Two of these close the ends of a gripper's body, 38 mm wide, so 2,400 are made a year. Measured from the bore's axis in the seating face, the body runs from z -18.5 to its mounting face at 13.5 and has M2 threads at y, z (0, 10.4) and (±11.75, -5.8); a 12.97 mm plug stands 2.8 mm out of the bore and pushes with up to 140 N; a jaw 12.5 mm wide, its top at z -10, slides out below without touching; and roller cages beside the jaw, reaching from y 5 to 8.5 on each side, must be kept in. One end also needs a way through for an M8 probe at (-8.3, 8.2), and both ends should take the same piece.

The cap must be thick over the plug and can be thin at its edges. That is a constant crowned section, so it is a slice of 6061-T6 extrusion, 2 mm thick at the edges and 4.5 mm at the crown.

A recess 13.1 mm wide and 2.8 mm deep centres the cap on the plug and holds it in. At least 1.4 mm of metal is left behind it, which 140 N bends at under 30 MPa. Three counterbores leave 2 mm under the M2 heads.

The jaw's window is 13.2 mm wide and reaches z -9.6. That leaves 0.35 mm beside the jaw and 0.4 mm above it, while the window's edges still overlap the cages by 1.9 mm and stop them. It is open at the bottom.

The cap ends 0.3 mm below the mounting face, so it cannot lift the gripper off its seat. The probe's opening is 8.2 mm, stepped to 8.6 mm outside.

The part in CadQuery (millimetres):

```python
"""End cap."""

import cadquery as cq

LEAD_IN = 0.3
EDGE_BREAK = 0.2

STROKE = 2.5  # each jaw
LENGTH, WIDTH, HEIGHT = 51, 38, 32
TOP = 13.5
BOTTOM = TOP - HEIGHT
RELIEF_DEPTH = 0.3
PLUG_SEAT_D = 13
CAP_EDGE, CAP_CROWN, CAP_CORNER_R = 2, 4.5, 1.3
CAP_TOP = TOP - RELIEF_DEPTH
CAP_SCREWS = [(0, 10.4), (-11.75, -5.8), (11.75, -5.8)]  # y, z
CAP_SCREW_SEAT = 2
SENSOR_AT = (-8.3, 8.2)  # y, z
CAP_WINDOW_W, CAP_WINDOW_TOP, CAP_WINDOW_R = 13.2, -9.6, 1
PISTON_X = 4.5
PISTON_L = 15
SKIRT_L = 5.3
PLUG_X = 22.7
PLUG_FLOOR_T = 1
PLUG_POCKET = PISTON_X + PISTON_L + SKIRT_L + STROKE - PLUG_X  # its floor is the open stop
PLUG_L = PLUG_POCKET + PLUG_FLOOR_T
CAP_RECESS_D, CAP_RECESS_DEPTH = PLUG_SEAT_D + 0.1, PLUG_X + PLUG_L - LENGTH / 2
# Diameter, counterbore diameter, counterbore depth from the crown
CAP_SCREW_HOLE = (2.3, 4.3, CAP_CROWN - CAP_SCREW_SEAT)
SENSOR_OPENING = (8.2, 8.6, 2.1)


cap = (
    cq.Workplane("XY", origin=(0, 0, BOTTOM))
    .moveTo(CAP_EDGE, -WIDTH / 2)
    .threePointArc((CAP_CROWN, 0), (CAP_EDGE, WIDTH / 2))
    .lineTo(0, WIDTH / 2)
    .lineTo(0, -WIDTH / 2)
    .close()
    .extrude(CAP_TOP - BOTTOM)
    .edges("|Z").edges(">X").fillet(CAP_CORNER_R)
)
cap = (
    cap.edges("%CIRCLE")
    .filter(lambda e: e.Length() > WIDTH / 2)
    .chamfer(EDGE_BREAK)
)

# Window for the jaw; its edges stop the roller cages
window = (
    cq.Sketch()
    .rect(CAP_WINDOW_W, 2 * (CAP_WINDOW_TOP - BOTTOM))
    .vertices()
    .fillet(CAP_WINDOW_R)
)
cap = cap.cut(
    cq.Workplane("YZ", origin=(0, 0, BOTTOM)).placeSketch(window).extrude(CAP_CROWN)
)

# Recess that pilots on the bore plug and holds it in
cap = cap.cut(cq.Workplane("YZ").circle(CAP_RECESS_D / 2).extrude(CAP_RECESS_DEPTH))
cap = (
    cap.faces("<X")
    .edges(cq.selectors.RadiusNthSelector(-1))
    .chamfer(LEAD_IN)
)

crown = cq.Workplane("YZ", origin=(CAP_CROWN, 0, 0))
cap = cap.copyWorkplane(crown).pushPoints(CAP_SCREWS).cboreHole(*CAP_SCREW_HOLE)
cap = cap.copyWorkplane(crown).pushPoints([SENSOR_AT]).cboreHole(*SENSOR_OPENING)

result = cap
```
